- Arm by which the spring-loaded cap of a water sampler is opened, held open and let go. 20 a year, in seawater.
- Datum: the cap's 8 mm hinge pin, x toward the cap's centre, y up, cap shut. It turns in a slot 13.3 mm wide.
- The cap's top lies at y = 10, its centre at x = 88, with M5 threads at x = 50 and 126.
- Open by 55°, the spring turns the cap with 21.6 N m. A lanyard with a looped eye then holds it; it pulls along the bottle, toward -y, slants 18° out of the plane of swing, may carry 600 N and pays out 39 mm to shut the cap.
- At 63° open, an 8 mm holding pin passes through the hinge block 20 mm from the hinge pin, at 238° from x.
- The crew opens the cap with a 1/2 inch square-drive bar, and by hand when the spring is off.

The loads lie nearly in one plane, so the arm is a flat profile: 12.7 mm PBT-GF30 plate, routed, with 0.6 mm of play in the slot.

With less than 36 mm of leverage the lanyard would carry more than 600 N; an arm over about 50 mm would need more than the 39 mm paid out. A 7 mm notch in the tail, 39 mm from the pin, lets the eye hook in slack. With the slant it gives 21.6 / 0.037 = 580 N. Left square, the notch's edges on both faces of the plate would chafe the eye that bends over them under this load; so would the tail's edges opposite the notch, over which the slant draws one leg of the eye. All of these are rounded by 2 mm.

The holding pin's place, turned back by 63°, puts a heel with an 8.3 mm hole at 175°. The pin bears about 1.1 kN, or 11 MPa on the plate.

A foot 27 mm high lies on the cap and takes two M5 screws. The 12.9 mm square for the bar sits in it near the hinge; there the section still carries 21.6 N m with 16 MPa. A 26 mm wide grip stands up for the hand. The square's corners are broached, since a router leaves them round.

CAD program (CadQuery, mm):

```python
"""Cap handle. About its pin: a tail for the lanyard, a heel for the holding pin, a foot on the cap with the square to cock it by, and a grip."""

import math
import cadquery as cq

THIN = 12.7
CLEAR = {3: 3.4, 4: 4.5, 5: 5.5, 6: 6.6, 8: 9}
CAP_T = 20
HINGE_R = 88
HINGE_H = 10
ARM_R, ARM_FOOT, ARM_END, HANDLE_W, HANDLE_H, TAIL_L, TAIL_ANGLE, ARM_SCREW = 13, 27, 140, 26, 88, 38, 135, 38
TAIL_NOTCH, TAIL_FLOOR = 7, 8  # the lanyard's eye hooks in here, one cap at a time
TAIL_ROUND, TAIL_ROUND_FROM = 2, 30  # for the eye to bend over; opposite the notch the rounds start this far from the pin, clear of the heel
DRIVE_SQUARE, DRIVE_AT = 12.9, 24  # for the 1/2 inch square drive of ISO 1174
HEEL_L = 20
HEEL_R = 9
HEEL_ANGLE = 175
PIN_HOLE = 8.3
SIDES = (-1, 1)

HEEL = (HEEL_L * math.cos(math.radians(HEEL_ANGLE)), HEEL_L * math.sin(math.radians(HEEL_ANGLE)))
ARM_SOLE = CAP_T - HINGE_H
ARM_TAIL = (TAIL_L * math.cos(math.radians(TAIL_ANGLE)), TAIL_L * math.sin(math.radians(TAIL_ANGLE)))
TAIL_PLANE = cq.Plane(origin=(0, 0, 0), xDir=(*ARM_TAIL, 0), normal=(0, 0, 1))  # x runs out along the tail, the notch is on the -y side
DRIVE_CENTRE = DRIVE_AT, ARM_SOLE + ARM_FOOT / 2

top, left, right = ARM_SOLE + ARM_FOOT, HINGE_R - HANDLE_W / 2, HINGE_R + HANDLE_W / 2

# the tail's side opposite the notch is rounded by itself, or the rounds would run on along heel and sole
tail = cq.Workplane(TAIL_PLANE).center(TAIL_L / 2, 0).slot2D(TAIL_L + 2 * ARM_R, 2 * ARM_R).extrude(THIN)
tail_side = cq.Workplane(TAIL_PLANE).center(TAIL_ROUND_FROM, 0).rect(TAIL_L, 2 * ARM_R, centered=False).extrude(THIN)
rounded = tail.intersect(tail_side).edges("%CIRCLE").fillet(TAIL_ROUND)

heel = cq.Workplane("XY").center(HEEL[0] / 2, HEEL[1] / 2).slot2D(HEEL_L + 2 * HEEL_R, 2 * HEEL_R, HEEL_ANGLE).extrude(THIN)
handle = (
    cq.Workplane("XY")
    .polyline([
        (ARM_R, 0), (ARM_R, ARM_SOLE), (ARM_END, ARM_SOLE), (ARM_END, top), (right, top), (right, HANDLE_H),
        (left, HANDLE_H), (left, top), (0, top), (-ARM_TAIL[1] / 2, ARM_TAIL[1] / 2), (0, 0),
    ])
    .close()
    .extrude(THIN)
    .union(tail)
    .union(heel)
)


def corners(body, *points):
    """The upright edges nearest to the points."""
    return body.newObject([body.edges("|Z").edges(cq.selectors.NearestToPointSelector((*p, THIN / 2))).val() for p in points])


handle = corners(handle, (left, top), (right, top), (left, HANDLE_H), (right, HANDLE_H), (ARM_END, top)).fillet(8)
handle = corners(handle, (ARM_R, ARM_SOLE), (-ARM_R / 2, 2 * ARM_R), (HEEL[0] - HEEL_R, HEEL_R), (-ARM_R, -HEEL_R)).fillet(4)

pins = cq.Workplane("XY").pushPoints([(0, 0), HEEL]).circle(PIN_HOLE / 2).extrude(THIN)
drive = cq.Workplane("XY").center(*DRIVE_CENTRE).rect(DRIVE_SQUARE, DRIVE_SQUARE).extrude(THIN)
notch = cq.Workplane(TAIL_PLANE).center(TAIL_L, -TAIL_FLOOR - ARM_R).slot2D(2 * ARM_R, TAIL_NOTCH, 90).extrude(THIN)
handle = handle.cut(pins).cut(drive).cut(notch)
handle = handle.cut(tail_side).union(rounded)  # the rounded side stands here

seat = [cq.selectors.NearestToPointSelector(TAIL_PLANE.toWorldCoords((TAIL_L, -TAIL_FLOOR, z)).toTuple()) for z in (0, THIN)]
handle = handle.edges(seat[0] + seat[1]).fillet(TAIL_ROUND)  # runs on round the whole notch

screws = (
    cq.Workplane("XZ", origin=(HINGE_R, top, THIN / 2))
    .pushPoints([(s * ARM_SCREW, 0) for s in SIDES])
    .circle(CLEAR[5] / 2)
    .extrude(ARM_FOOT + 1)
)
result = handle.cut(screws)
```
